Two diagonal arms of a folding mini quadcopter need this lower half, which is hinge, motor housing and landing foot in one; that makes 400,000 a year. With x along the arm from the pivot and z from the ground, in mm, it turns on a 3.3 boss between cheeks at z 18 and 22, stops open against a wall on its +y side and folds 119° toward −y. At x 20 it takes a motor 7 across whose underside is at z 10.7, with two 0.6 leads that run back past the pivot into the body and must survive folding; an upper half covers it from z 19.8 at the root and 20.9 at the motor, with a sprung tongue (5.4 across above the pivot, 3.4 wide toward the motor, and 2.4 wide behind the pivot, where its nose ends at x −3.7) and a snap bar whose top is at z 18.8 on the housing's outer side. A hard landing pushes the foot up with 5 N, and the motor must be cooled.

The landing gives 5 N × 20 mm = 100 N mm at the pivot, and the cheeks must receive it. So the cup's two sides run on round the hub at nearly the full 4 mm between the cheeks, with a lower deck between them for the tongue. A spine rises into the upper half and stiffens the beam.

The leads would rub on the boss, so they get a groove of their own, 0.7 mm wide, behind a 1 mm lip. They lie one above the other in it. The groove is on the −y side, so folding unwinds them, and the hub is wider there.

Four ledges at z 10.55 stop the motor from sinking more than 0.15 mm, and leave 3 mm below it for the leads to turn. Three windows cool it. A cone runs down to a 2.1 mm foot with a rounded end. A barb on the outer side takes the snap bar.

I mould it in ABS, which is tough enough for the foot and elastic enough for the snap.

The part in CadQuery (millimetres):

```python
"""Arm cup."""

import math
import cadquery as cq

WALL = 1
DRAFT_ANGLE = 0.6
RIB_DRAFT = math.tan(math.radians(DRAFT_ANGLE))
GAP = 0.1  # between neighbouring mouldings
LEAD_IN = 0.3
BARB, SNAP_PLAY = 0.4, 0.1  # depth of a snap's catch, and twice its play when home
ARM = 20  # pivot to rotor
SEAM = 19.8
LUG_FLOOR = 18
LUG_ROOF = 22
BOSS_D = 3.3
ARM_W = 6
HUB_PLAY = 0.05  # to each cheek
ARM_BOTTOM, ARM_TOP = LUG_FLOOR + HUB_PLAY, LUG_ROOF - HUB_PLAY
ARM_RISE, RISE_FROM, RISE_TO = 1.1, 8.4, 14.6
POD_SEAM = SEAM + ARM_RISE
HUB_R, HUB_BORE = 3.8, BOSS_D + 0.1
HUB_DECK, HUB_DIP = 20.3, 0.25  # the hub's face under the spring; it dips toward the heel
HUB_WALL_R = HUB_R - WALL  # the arm's two sides run on round the hub at full height
SPRING_ROOT = 5.9
SPRING_T = 1.45
NOSE_W = 2.4
HAUNCH = 1.3  # lifts the arm's straight seam beside the lug
SPINE_W, SPINE_END, SPINE_TOP = ARM_W - 2 * WALL - 2 * GAP, 14.7, ARM_TOP - WALL - GAP  # stiffens the cup's beam and locates the top
NIB_X, NIB_D, NIB_GRIP = 9.6, 1, 0.04  # two nibs on the spine grip the top near its root
LEAD_FLOOR, LEAD_GROOVE_W = ARM_BOTTOM + WALL, 0.7  # in the hub the leads lie one above the other
LEAD_R, LEAD_BEND = HUB_BORE / 2 + WALL + LEAD_GROOVE_W / 2, 2.5  # their groove round the bore, and its bend off the arm's middle
LOBE_R = LEAD_R + LEAD_GROOVE_W / 2 + WALL  # the hub is wider beside that groove
LEAD_BEND_X = math.sqrt((LEAD_R + LEAD_BEND) ** 2 - LEAD_BEND**2)
LEAD_SWERVE = math.degrees(math.atan2(LEAD_BEND, LEAD_BEND_X))
LEAD_EXIT, LEAD_MOUTH = -100, -115  # degrees from x at which the groove's outer and inner wall end
POD_R, POD_TOP, POD_BOTTOM, POD_BEVEL = 4.6, 27.7, 6.5, 0.6
CUP_BORE = 7.32
RIM_R = 4.8
FLANGE_FROM = 43
BULGE = [(-3, 2.9), (-5.2, 1.3), (-5.2, -1.3), (-3, -2.9)]
CHANNEL_W, CHANNEL_R = 1.3, 4.3
MOTOR_FLOAT = 0.15
LOOP_R = POD_R + 0.05
LOOP_BOTTOM = 17.8
CUP_CATCH, BARB_HALF = LOOP_BOTTOM + WALL + SNAP_PLAY / 2, 9
WINDOW_W, WINDOW_TOP, WINDOW_R, WINDOW_ANGLES = 1.9, 14.8, 3.3, (0, 110, -110)
LEDGE_ANGLES, LEDGE_R = (55, -55, 145, -145), 2.7
FOOT_R, FOOT_H, CONE_R = 1.05, 2.8, 3.2
MOTOR_L = 16
MOTOR_TOP = POD_TOP - WALL
LEAD_D = 0.6  # AWG 28 with a thin wall


def level(z):
    return cq.Workplane("XY", origin=(0, 0, z))


def polar(r, angle):
    return r * math.cos(math.radians(angle)), r * math.sin(math.radians(angle))


def rectangle(xs, ys):
    (x0, x1), (y0, y1) = sorted(xs), sorted(ys)
    return [(x0, y0), (x1, y0), (x1, y1), (x0, y1)]


def about(middle, width):
    return middle - width / 2, middle + width / 2


def rib(xs, width, root, tip):
    """A drafted rib along x with these sizes at its tip."""
    x0, x1 = xs
    growth = 2 * RIB_DRAFT * (tip - root)
    return (
        cq.Workplane("XY", origin=((x0 + x1) / 2, 0, root))
        .rect(x1 - x0 + growth, width + growth)
        .extrude(tip - root, taper=DRAFT_ANGLE)
    )


def pin(at, d, root, tip, slope=RIB_DRAFT, lead=0):
    """A drafted boss, peg or core pin, d across at its tip, which has a lead-in."""
    way = math.copysign(1, tip - root)
    end = [(d / 2, tip - way * lead), (d / 2 - lead, tip)] if lead else [(d / 2, tip)]
    return turned([(0, root), (d / 2 + slope * abs(tip - root), root), *end, (0, tip)], at)


def turned(profile, at=(0, 0), start=0, arc=360):
    """A profile (radius, z) turned about an upright axis."""
    return (
        cq.Workplane("XZ")
        .polyline(profile)
        .close()
        .revolve(arc, (0, 0, 0), (0, 1, 0))
        .rotate((0, 0, 0), (0, 0, 1), start)
        .translate((*at, 0))
    )


def across(profile, width):
    """A profile on the arm's middle plane, extruded to both sides."""
    return cq.Workplane("XZ").polyline(profile).close().extrude(width / 2, both=True)


def arm_line(z, start, end):
    """A line along the arm that lies at z at the root and rises toward the pod."""
    return [(x, z) for x in sorted({start, RISE_FROM})] + [(RISE_TO, z + ARM_RISE), (end, z + ARM_RISE)]


def beam(low, high, width, start, end=ARM):
    return across(arm_line(low, start, end) + arm_line(high, start, end)[::-1], width)


def haunches():
    """Toward the hub the cup's two sides rise into the top, where the arm's moment is greatest."""
    profile = [(SPRING_ROOT, SEAM), (RISE_FROM, SEAM), (SPRING_ROOT, SEAM + HAUNCH)]
    return across(profile, ARM_W).cut(across(profile, SPINE_W))


def root_ramp(below, width):
    """Beyond the spring's root the top's roof thins to a wall, and the cup's spine rises by as much."""
    line = [(SPRING_ROOT, ARM_TOP - SPRING_T), (SPRING_ROOT + 0.5, ARM_TOP - SPRING_T), (RISE_FROM, ARM_TOP - WALL)]
    return across([(SPRING_ROOT, SEAM), *[(x, z - below) for x, z in line], (RISE_FROM, SEAM)], width)


def lead_channel(root, tip):
    return (
        cq.Workplane("XY", origin=(ARM - CHANNEL_R / 2, 0, root))
        .rect(CHANNEL_R + 0.2, CHANNEL_W + 0.2)
        .extrude(tip - root, taper=DRAFT_ANGLE)
    )


def lead_groove():
    """The leads' own way round the bore, behind a lip and below the spring. It lies on the side to which the arm folds, so folding unwinds them."""
    heights, lip = (LEAD_FLOOR, ARM_TOP), LEAD_R - LEAD_GROOVE_W / 2
    depth = ARM_TOP - LEAD_FLOOR
    corner = polar(lip, LEAD_MOUTH)
    along = polar(LOBE_R, LEAD_MOUTH - 90)
    mouth = [polar(lip, LEAD_EXIT), corner, (corner[0] + along[0], corner[1] + along[1]), polar(2 * LOBE_R, LEAD_EXIT)]
    funnel = [(LEAD_BEND_X, LEAD_GROOVE_W / 2), (LEAD_BEND_X, -LEAD_GROOVE_W / 2), (RISE_FROM, -CHANNEL_W / 2), (RISE_FROM, CHANNEL_W / 2)]
    groove = (
        level(LEAD_FLOOR).polyline(funnel).close().extrude(depth)
        .union(turned(rectangle(about(LEAD_BEND, LEAD_GROOVE_W), heights), (LEAD_BEND_X, -LEAD_BEND), 90, 90 - LEAD_SWERVE))
        .union(turned(rectangle(about(LEAD_R, LEAD_GROOVE_W), heights), start=LEAD_EXIT, arc=-LEAD_SWERVE - LEAD_EXIT))
        .union(level(LEAD_FLOOR).polyline(mouth).close().extrude(depth))
    )
    # The mouth is rounded where the leads bend about it
    bend = (*polar(lip + LEAD_GROOVE_W, LEAD_EXIT), LEAD_FLOOR + depth / 2)
    return groove.edges("|Z").edges(cq.selectors.NearestToPointSelector(bend)).fillet(LEAD_D)


def arm_cup_room():
    floor, r = POD_BOTTOM + WALL, CUP_BORE / 2
    return (
        turned([(0, FOOT_H + 1.4), (0.8, FOOT_H + 1.4), (CONE_R - 0.6, floor), (r - 0.12, floor), (r, POD_SEAM - 2 * LEAD_IN), (r + LEAD_IN, POD_SEAM), (0, POD_SEAM)], (ARM, 0))
        .union(lead_channel(POD_SEAM, floor))
        .union(beam(LEAD_FLOOR, ARM_TOP, CHANNEL_W, RISE_FROM))
        .union(lead_groove())
    )


def hub(root, tip):
    """The hub's full outline, with its lobe beside the lead groove."""
    lobe = (
        level(root)
        .lineTo(*polar(LOBE_R, LEAD_EXIT))
        .threePointArc(polar(LOBE_R, LEAD_EXIT / 2), (LOBE_R, 0))
        .close()
        .extrude(tip - root)
        .edges("|Z").edges("<Y").fillet(LEAD_IN)
    )
    return (
        lobe
        .union(level(root).circle(HUB_R).extrude(tip - root))
        .union(level(root).box(SPRING_ROOT, ARM_W, tip - root, centered=(False, True, False)))
    )


pod = (ARM, 0)
cup = (
    beam(ARM_BOTTOM, SEAM, ARM_W, SPRING_ROOT)
    .union(turned([(0, FOOT_H), (FOOT_R, FOOT_H), (CONE_R, POD_BOTTOM), (POD_R - 0.13 - POD_BEVEL, POD_BOTTOM), (POD_R - 0.13, POD_BOTTOM + POD_BEVEL), (POD_R, POD_SEAM), (0, POD_SEAM)], pod))
    .union(pin(pod, 2 * FOOT_R - 0.08, FOOT_H, 0).edges("<Z").fillet(0.8))
)

bulge_h = POD_SEAM - POD_BOTTOM - POD_BEVEL
foot = RIB_DRAFT * bulge_h - 0.1
cup = cup.union(
    cq.Workplane("XY", origin=(ARM, 0, POD_SEAM))
    .polyline(BULGE).close()
    .offset2D(0.1, "intersection")
    .extrude(-bulge_h, taper=DRAFT_ANGLE)
).union(
    cq.Workplane("XY", origin=(ARM, 0, POD_BOTTOM + POD_BEVEL))
    .polyline(BULGE).close()
    .offset2D(-foot, "intersection")
    .extrude(-POD_BEVEL, taper=45)
)

barb = [(POD_R - 0.3, CUP_CATCH), (LOOP_R + BARB, CUP_CATCH), (LOOP_R + BARB, CUP_CATCH + 0.4), (POD_R - 0.3, POD_SEAM)]
cup = (
    cup
    .union(turned(rectangle((POD_R - 0.3, RIM_R), (POD_SEAM - WALL, POD_SEAM)), pod, FLANGE_FROM, 360 - 2 * FLANGE_FROM))
    .union(turned(barb, pod, -BARB_HALF, 2 * BARB_HALF))
)

# The hub: a deck under the spring, and two walls that carry the arm's moment into the cheeks
deck = hub(ARM_BOTTOM, HUB_DECK).cut(
    across([(0, HUB_DECK), (-HUB_R, HUB_DECK), (-HUB_R, HUB_DECK - HUB_DIP)], 2 * LOBE_R)
)
wall_h = ARM_TOP - SEAM
nose_w = NOSE_W + WALL + LEAD_IN
walls = (
    hub(SEAM, ARM_TOP)
    .cut(level(SEAM).circle(HUB_WALL_R).extrude(wall_h))
    .cut(level(SEAM).box(ARM, SPINE_W, wall_h, centered=(False, True, False)))
    .cut(
        cq.Workplane("XY", origin=(-ARM, NOSE_W / 2 + LEAD_IN - nose_w, SEAM))
        .box(ARM, nose_w, wall_h, centered=False)
    )
)
bore = [(0, ARM_BOTTOM), (HUB_BORE / 2 + LEAD_IN, ARM_BOTTOM), (HUB_BORE / 2, ARM_BOTTOM + LEAD_IN), (HUB_BORE / 2, ARM_TOP), (0, ARM_TOP)]
cup = cup.union(deck).union(walls).cut(turned(bore))

# The spine rises into the top, on both sides of the leads
cup = (
    cup
    .union(root_ramp(GAP, SPINE_W))
    .union(beam(SEAM, SPINE_TOP, SPINE_W, RISE_FROM, SPINE_END))
    .union(haunches())
)
for s in (1, -1):
    cup = cup.union(pin((NIB_X, s * (ARM_W / 2 - WALL + NIB_GRIP - NIB_D / 2)), NIB_D, SEAM, SPINE_TOP, 0, LEAD_IN))

cup = cup.cut(arm_cup_room())

window = rib((WINDOW_R, POD_R + 2), WINDOW_W, POD_BOTTOM, WINDOW_TOP)
for angle in WINDOW_ANGLES:
    cup = cup.cut(window.rotate((0, 0, 0), (0, 0, 1), angle).translate((*pod, 0)))

ledge = rib((LEDGE_R, POD_R - 0.6), WALL, POD_BOTTOM + WALL / 2, MOTOR_TOP - MOTOR_L - MOTOR_FLOAT)
for angle in LEDGE_ANGLES:
    cup = cup.union(ledge.rotate((0, 0, 0), (0, 0, 1), angle).translate((*pod, 0)))

result = cup
```
